Inside a drive cabinet, one part must carry the power terminals and three current sensors in front of a live DC link and screen that link from fingers; 2,000 a year. With x from the cabinet's middle and z from its foot, it rests on M5 spacers at (±140, 103), (±140, 160) and (±134, 279), and enters from the front through an opening 294 mm wide, which narrows to 254 mm within 21 mm of z 71 and z 242. Terminals sit at x -97.5, 0 and 97.5, z 195, where a spanner may lean with 100 N; sensors are screwed at z 301.5; two live bars, 20 mm wide at x 66 and 97.5, pass through from z 231 to 260 and need 8 mm of air; live posts, 14 mm across, stand at z 322, and earth studs on 20 mm tabs at x -45, 28 and 62, z 60. The cabinet's side walls stand at x ±163.5. Clear guards, screwed to the part at (±116, 76) and (±134, 132), close the gaps beside it up to z 167; a clear shield in front of the terminals covers the gaps above that and the way to the live bars.

A flat plate is the cheapest screen and carrier at once, and the laser cuts its many holes without tooling. I use galvanised sheet and leave it unpainted, so its screws also earth it.

Thickness follows from the spanner. Taking a 120 mm wide strip over the 280 mm between spacers, 100 N bends 2.5 mm steel by about 1.4 mm; 1.5 mm sheet would give 6.5 mm.

The outline follows the opening, so the plate goes straight in. It is 292 mm wide, and steps in to 250 mm where the opening narrows. That leaves 17.5 mm to each side wall, and 38.5 mm at the steps. A finger passes there, and through the window for the live bars, so the plate screens the link only with its side guards and the front shield fitted. The lower edge starts at z 65, with round notches 3 mm clear of the earth tabs. The upper edge stops at z 307.5, 7.5 mm below the live posts.

One window, x 47 to 116.5 and z 222 to 268, passes both live bars with 8 mm or more all round. The remaining holes take screws, pressed-in nuts and an earth stud. Screws that enter from behind go in before the plate is fitted.

The part in CadQuery (millimetres):

```python
"""Terminal plate. The origin lies on its back face at x 0, z 195; X runs to the right, Y up and Z to the front."""

import cadquery as cq


def grid(xs, zs):
    return [(x, z) for z in zs for x in xs]


def pair(offset, middle=0):
    return (middle - offset, middle + offset)


def about(centres, offsets):
    return [(x + u, z + v) for x, z in centres for u, v in offsets]


CLEAR = {3: 3.4, 4: 4.5, 5: 5.5, 6: 6.6, 8: 9, 10: 10.5}
CLINCH = {3: (4.2, 6.3, 1.5), 4: (5.4, 7.9, 2), 5: (6.4, 8.7, 2), 6: (8.7, 11, 4)}  # hole, body, high
WIDTH = 330
HALF = WIDTH / 2
RIM_WIDTH = 18
LOWER_FIXING_Z = (71, 242, 413)
EAR_X, EAR_HALF = 127, 21  # the rim widens at each fixing
SINK_Z = 415
SINK_ROWS = pair(136, SINK_Z)
SINK_SPACERS = grid(pair(134), SINK_ROWS[:1])
IGBT_X = (-64, 0, 64)
TERMINAL_Z, POLE, BLOCK_X = 195, 31.5, (-97.5, 0, 97.5)  # each bay takes the 28 palm of a DIN 46235 lug for 95 mm2
BRAKE_X = (BLOCK_X[2] - POLE, BLOCK_X[2], BLOCK_X[2] + POLE)
SHELF_SHEET = 2.5
SHELF_SPACERS = grid(pair(140), (103, 160))
BLOCK_SCREW = 17
BLOCK_HOLES = grid(pair(POLE / 2), pair(BLOCK_SCREW))
BLOCK_SCREWS = about(grid(BLOCK_X, [TERMINAL_Z]), BLOCK_HOLES)
RISER_Z = (160, 240)
RISER_SCREWS = grid(pair(18, BLOCK_X[0]), (RISER_Z[0] - 10, RISER_Z[1] + 10))
DC_STEP, DC_STUD_Z = 231, 249
EARTH_STUDS = grid((-45, 28, 62), [60])
EARTH_RAIL_TOP = 62
EARTH_TAB = 20
EARTH_RAIL_GAP = 3
SENSOR_Z = 288
SENSOR_HOLES = grid(pair(16), [13.5])
SENSOR_SCREWS = about(grid(IGBT_X, [SENSOR_Z]), SENSOR_HOLES)
SHIELD_POSTS, LONG_POST = [SHELF_SPACERS[1], *grid((-28, 97), [280])], (-49, 103)  # all clear of the lugs
LINK_GUARD_SCREWS = grid(pair(116), [76]) + grid(pair(134), [132])
FILTER_EARTH = (-137, 298)
DECK_POSTS = grid((-32, 97), [298])


def patch(us, vs, radius):
    """A rounded plate between two pairs of limits."""
    return (
        cq.Workplane("XY", origin=(0, -TERMINAL_Z, 0))
        .moveTo(sum(us) / 2, sum(vs) / 2)
        .rect(abs(us[1] - us[0]), abs(vs[1] - vs[0]))
        .extrude(SHELF_SHEET)
        .edges("|Z")
        .fillet(radius)
    )


# Covers the link and carries blocks and sensors; the notches pass the rim's ears
narrow, wide = EAR_X - 2, HALF - RIM_WIDTH - 1
plate = (
    patch(pair(narrow), (EARTH_RAIL_TOP + EARTH_RAIL_GAP, SENSOR_Z), 3)
    .pushPoints(EARTH_STUDS)
    .circle(EARTH_TAB / 2 + EARTH_RAIL_GAP)
    .cutThruAll()
    .union(patch(pair(wide), (LOWER_FIXING_Z[0] + EAR_HALF + 2, LOWER_FIXING_Z[1] - EAR_HALF - 2), 3))
    .union(patch(pair(wide), (LOWER_FIXING_Z[1] + EAR_HALF + 2, SENSOR_Z + 19.5), 3))
    .cut(patch((BRAKE_X[0] - 19, BRAKE_X[1] + 19), (DC_STEP - 9, DC_STUD_Z + 19), 3))
)
for points, diameter in (
    (SHELF_SPACERS + SINK_SPACERS, CLEAR[5]),
    (SENSOR_SCREWS, CLINCH[3][0]),
    (RISER_SCREWS + LINK_GUARD_SCREWS, CLINCH[4][0]),
    ([*SHIELD_POSTS[1:], LONG_POST, *DECK_POSTS], CLINCH[5][0]),
    ([*BLOCK_SCREWS[4:], FILTER_EARTH], 4),
):
    plate = plate.pushPoints(points).circle(diameter / 2).cutThruAll()

result = plate
```
